A robot's column must turn a little more than a full circle and still meet a hard stop. This lever makes that possible: a cone under the column throws it to one side or the other, onto a buffer.

Datum: the lever's pivot, a 20 mm pin, with y up. The lever works in a slot 62 mm deep between two flat walls. Two 60 mm buffers face it, centred 92 mm up the lever; their faces pass 24 mm from the pivot and lean out 20.3° from upright. The cone's slope stands 30° from upright, between 108 and 132 mm above the pivot, and the column's underside is at 157.

In a crash the buffer gives way by 33 mm at 100 kN, and the cone must not slip off the tip meanwhile. 100 a year.

One flank has to lie on the buffer at 20.3° while the other lies along the cone at 30°. The flanks therefore close by 9.7°, from a round hub of 24 mm radius.

The worst section is at the buffer, where the lever is 32.6 mm wide and 61.6 thick. At the end of the buffer's stroke the cone's lower edge presses 138 mm up the flank, with 100 × 92/138 = 67 kN. Acting 46 mm beyond the buffer it gives 3.1 kN m, and over 61.6 × 32.6²/6 mm³ about 280 MPa. Quenched and tempered 42CrMo4 bears that with room to spare. Flat bar, milled, suits 100 a year.

The tip ends at 154 mm, 3 mm under the column. It is left square with 5 mm corners, which keeps the flank straight up to 148 mm, 10 mm past the cone's edge at the end of the buffer's stroke. A fully rounded tip would end the flank at 141.5 mm and leave the cone only 3.5 mm. The bore is 20.2 mm and the sides have 0.2 mm of play each, so the lever falls over freely.

CAD program (FreeCAD, mm):

```python
"""Trailing stop."""

import math
import FreeCAD as App
import Part
from FreeCAD import Vector

TOGGLE_L = 142
TOGGLE_HUB_R = 24
TOGGLE_TIP_R = 12
TOGGLE_PLAY = 0.2
TOGGLE_CORNER = 5  # the square tip stays on the cone through the buffer's whole stroke
PIVOT_D = 20
STOP_BLOCK = (56, 70, 62)


def polar(r, angle):
    return r * math.cos(math.radians(angle)), r * math.sin(math.radians(angle))


TOGGLE_TAPER = math.degrees(math.asin((TOGGLE_HUB_R - TOGGLE_TIP_R) / TOGGLE_L))
TOGGLE_T = STOP_BLOCK[2] - 2 * TOGGLE_PLAY

(hx, hy), top = polar(TOGGLE_HUB_R, TOGGLE_TAPER), TOGGLE_L + TOGGLE_TIP_R
tx = hx - (top - hy) * math.tan(math.radians(TOGGLE_TAPER))
hub = Part.Arc(Vector(-hx, hy, 0), Vector(0, -TOGGLE_HUB_R, 0), Vector(hx, hy, 0)).toShape()
sides = Part.makePolygon([Vector(hx, hy, 0), Vector(tx, top, 0), Vector(-tx, top, 0), Vector(-hx, hy, 0)])
lever = Part.Face(Part.Wire([hub] + sides.Edges))

piece = lever.extrude(Vector(0, 0, TOGGLE_T))
corners = [e for e in piece.Edges
           if abs(e.CenterOfMass.y - top) < 1e-3 and abs(e.CenterOfMass.z - TOGGLE_T / 2) < 1e-3]
piece = piece.makeFillet(TOGGLE_CORNER, corners)

pivot = Part.makeCylinder((PIVOT_D + TOGGLE_PLAY) / 2, TOGGLE_T + 2, Vector(0, 0, -1))
result = piece.cut(pivot)
Part.show(result)
```
